A tool motor needs 200,000 shafts a year to carry its rotor at about 20,000 rpm, pass 0.9 Nm in a stall and bear 30 N of side load acting 3.1 mm ahead of the shaft's front end. From that end, the pressed-on parts are an output adapter from 0 to 11 mm and a collar from 12.7 to 16.8 mm, both bored 4.98 mm; a 5 mm ball bearing to 20.8 mm; a 4.98 mm spacer to 28.5 mm; the core, bored 5 mm, from 29 to 56 mm; the commutator, bored 5.08 mm, from 63 to 84.5 mm; and a second 5 mm bearing to 88.5 mm. A housing floor with a 9 mm hole lies at 89.3 mm.

Every seat is close to 5 mm, so the shaft is one diameter, 89 mm long, cut from C45 wire, hardened and ground. Steps would only add turning.

At 5 mm, 0.9 Nm gives 16 × 900 / (π × 125) = 37 MPa of torsion. The side load acts 21.9 mm from the front bearing's middle and bends the shaft to 54 MPa. Both are low for hardened C45.

The core passes its torque to the shaft and the commutator must turn with it, so a straight knurl raises the surface to 5.1 mm from 29 to 79 mm. It bites along the whole core and 16 mm of the commutator. It ends short of both bearing seats, which stay ground. Chamfers of 0.4 mm at both ends lead the pressed parts on.

The part in FreeCAD (millimetres):

```python
"""Shaft."""

import FreeCAD as App
import Part
from FreeCAD import Vector

SHAFT_D, SHAFT_Z, SHAFT_END, LEAD_IN = 5, -19, 70, 0.4  # js5 for the bearings
KNURL_D = 5.1
KNURL_END = 60
CORE_Z = 10
KNURL_FROM, KNURL_TO = CORE_Z - SHAFT_Z, KNURL_END - SHAFT_Z
SHAFT_L = SHAFT_END - SHAFT_Z

shaft = Part.makeCylinder(SHAFT_D / 2, SHAFT_L)
end_edges = [
    e
    for e in shaft.Edges
    if isinstance(e.Curve, Part.Circle)
]
shaft = shaft.makeChamfer(LEAD_IN, end_edges)
# straight knurl under core and commutator
knurl = Part.makeCylinder(KNURL_D / 2, KNURL_TO - KNURL_FROM, Vector(0, 0, KNURL_FROM))

result = shaft.fuse(knurl).removeSplitter()
Part.show(result)
```
